A gearmotor drives a roller through an 8 mm plate. One part must centre the gearmotor on that plate and also hold the roller shaft's front bearing in line with it.

Along the axis from the gearbox's face:
- The gearbox has a boss 25 mm across and 2.5 mm high, and four M4 threads, 8 mm deep, on a 36 mm circle.
- A coupling sleeve of 22 mm diameter turns between 3 and 37 mm.
- The bearing, 24 mm outside and 6 mm wide, lies from 38 to 44 mm. Its outer ring must be able to slide.
- The plate has a 28.2 mm hole and four 4.5 mm holes on the same 36 mm circle. Its distance from the gearbox is free.
- The roller's hub begins at 100 mm.

Loads are 220 N across the bearing and 15 N m of torque. We need 4 a year.

Everything here is round and on one axis, so the part is turned from 6061-T6 bar. Flange, boss seat and bearing bore are cut in one chucking, which keeps gearbox and shaft in line.

A 24 mm H7 bore runs the full 45 mm. It lets the bearing slide and clears the sleeve by 1 mm all round. The boss sits in a 25 mm recess, 3 mm deep.

The flange is 44 mm across and 16 mm thick. M4 × 30 screws pass the plate and the flange, 8 + 16 = 24 mm, and enter the gearbox by 6 mm. The 28 mm spigot centres in the plate and carries the bearing 17 mm beyond it. It has 0.1 mm of play all round in the plate's hole, so it bends from the flange, 25 mm from the bearing's middle. Its wall is only 2 mm, but 220 N × 25 mm on 990 mm³ gives 5.6 MPa.

The spigot ends 1 mm past the bearing, well short of the roller's hub.

The part in CadQuery (millimetres):

```python
"""Gearmotor adaptor."""

import math
import cadquery as cq


def polar(radius, angle):
    return (radius * math.cos(math.radians(angle)), radius * math.sin(math.radians(angle)))


def bolt_circle(d):
    return [polar(d / 2, angle) for angle in range(45, 360, 90)]


CLEAR = {3: 3.4, 4: 4.5, 5: 5.5, 6: 6.6, 8: 9}
LEAD_IN = 0.5
B6901 = (12, 24, 6)
GUIDE_Y = -106
BUSH_H = 21
SADDLE_T = 5
HEAD_T = 8
HEAD_IN = GUIDE_Y - BUSH_H - SADDLE_T
HEAD_OUT = HEAD_IN - HEAD_T
GEAR_BOSS_D = 25
GEAR_HOLES = bolt_circle(36)
ADAPTOR_D = 44
ADAPTOR_L = 16
SPIGOT_D = 28
BOSS_SEAT = 3
GEAR_Y = HEAD_OUT - ADAPTOR_L
SLEEVE_L = 34
SLEEVE_Y = GEAR_Y + BOSS_SEAT
SHAFT_SHOULDER = SLEEVE_Y + SLEEVE_L + 1 + B6901[2]
ADAPTOR_H = SHAFT_SHOULDER + 1 - GEAR_Y

adaptor = (
    cq.Workplane("XY")
    .circle(ADAPTOR_D / 2)
    .extrude(ADAPTOR_L)
    .faces(">Z")
    .workplane()
    .circle(SPIGOT_D / 2)
    .extrude(ADAPTOR_H - ADAPTOR_L)  # pilot in the head plate
    .faces(">Z")
    .workplane()
    .hole(B6901[1])  # H7 for a bearing 6901
    .faces("<Z")
    .workplane(origin=(0, 0, 0))
    .hole(GEAR_BOSS_D, BOSS_SEAT)  # H7 for the gearbox's boss
    .faces("<Z or >Z")
    .edges()
    .chamfer(LEAD_IN)
    .faces("<Z")
    .workplane(origin=(0, 0, 0))
    .pushPoints(GEAR_HOLES)
    .hole(CLEAR[4], ADAPTOR_L)
)

result = adaptor
```
